A crank in a robot's thigh needs a second bearing on the far side of its pull rod. The thigh has a 120 mm round window with six M4 threads evenly spaced on a 131 mm circle round it, one of them straight ahead; its inner face is the datum. The crank's 25 mm journal, on the window's centre, runs from 8 mm inside the datum to 3 mm outside it, in a flanged bush 28 mm across whose body is 10 mm long. A 33 mm collar begins 8 mm inside. The head of a screw, 13 mm across, circles the centre at 45 mm radius, on the front side only, within 55 degrees up and down; it sticks out 1.4 mm past the datum. The journal presses with 10.5 kN along the thigh. 40 a year are required.

The bearing must be in line with the window, so the pilot, 119.96 mm, and the bush's 28 mm seat are turned in one chucking. The openings are milled afterwards. Material is 7075.

A 3 mm flange lies on the datum face, and the pilot reaches 4 mm into the window. The hub is 10 mm long, as the bush's body, and stops 1 mm short of the crank's collar.

The load runs along the thigh, so two spokes 18 mm wide and 7 mm thick lie in that direction. If one carried all 10.5 kN, its mean stress would be 83 MPa. A third spoke, 12 mm wide, steadies the hub from behind.

The front has no spoke. There the screw head circles between 38.5 and 51.5 mm radius, in an opening from 21.5 to 55 mm. At the ends of its travel it stays about 10 mm from the long spokes.

The part in build123d (millimetres):

```python
"""Knee bearing plate. Lies in the thigh's window, and carries the crank's journal on the far side of the rod: it takes three quarters of the rod's pull.
The crank pin's screw swings in its front opening, toward -x. Its two long spokes lie along y, as the thigh does.
z = 0 lies on the thigh's inner face, and -z points into the window."""

import math
from build123d import *

CLEARANCE = {2.5: 2.9, 3: 3.4, 4: 4.5, 5: 5.5, 6: 6.6, 8: 9}
SLIP = 0.02
LEAD_IN = 0.4
DOWN = (Align.CENTER, Align.CENTER, Align.MAX)


def polar(r, angle):
    return r * math.cos(math.radians(angle)), r * math.sin(math.radians(angle))


def circle_of(diameter, angles, z=0):
    return [Pos(*polar(diameter / 2, a), z) for a in angles]


def spaced(count, start=0):
    return [start + 360 * k / count for k in range(count)]


def drilled(d, deep):
    """A hole down from each current location."""
    Cylinder(d / 2, deep, align=DOWN, mode=Mode.SUBTRACT)


def chamfered(corners):
    """The points of an outline whose corners are (a, b), or (a, b, chamfer)."""
    points = []
    for before, corner, after in zip(corners[-1:] + corners[:-1], corners, corners[1:] + corners[:1]):
        if len(corner) == 2:
            points.append(corner)
            continue
        for other in (before, after):
            share = corner[2] / math.dist(other[:2], corner[:2])
            points.append(tuple(c + (o - c) * share for c, o in zip(corner[:2], other[:2])))
    return points


def half_section(corners):
    """The sketch of a turned piece from (diameter, depth) or (diameter, depth, chamfer); depth runs along -z."""
    with BuildSketch(Plane.XZ) as sketch:
        with BuildLine():
            Polyline(*chamfered([(d / 2, -depth, *rest) for d, depth, *rest in corners]), close=True)
        make_face()
    return sketch.sketch


THIGH_FLOOR = 5
JOURNAL = 25
WINDOW, BEARING_PLATE_T, BEARING_PLATE_HUB, BEARING_PLATE_PCD, SPOKE = 120, 3, 7, 131, 18


def bearing_plate_section():
    outside, pilot, hub = BEARING_PLATE_PCD + 8, WINDOW - 2 * SLIP, JOURNAL + 13
    return [(JOURNAL + 3, -BEARING_PLATE_T, LEAD_IN), (outside, -BEARING_PLATE_T, LEAD_IN), (outside, 0), (pilot, 0), (pilot, THIGH_FLOOR - 1, LEAD_IN), (hub, THIGH_FLOOR - 1),
            (hub, BEARING_PLATE_HUB), (JOURNAL + 3, BEARING_PLATE_HUB, LEAD_IN)]


with BuildPart() as plate:
    revolve(half_section(bearing_plate_section()), Axis.Z)
    with BuildSketch() as openings:
        Circle(WINDOW / 2 - 5)
        Circle(JOURNAL / 2 + 9, mode=Mode.SUBTRACT)
        Rectangle(SPOKE, WINDOW, mode=Mode.SUBTRACT)
        Rectangle(WINDOW, SPOKE - 6, align=(Align.MIN, Align.CENTER), mode=Mode.SUBTRACT)
        fillet(openings.vertices(), 5.5)
    extrude(amount=BEARING_PLATE_HUB, both=True, mode=Mode.SUBTRACT)
    with Locations(*circle_of(BEARING_PLATE_PCD, spaced(6), BEARING_PLATE_T)):
        drilled(CLEARANCE[4], BEARING_PLATE_T)

result = plate.part
```
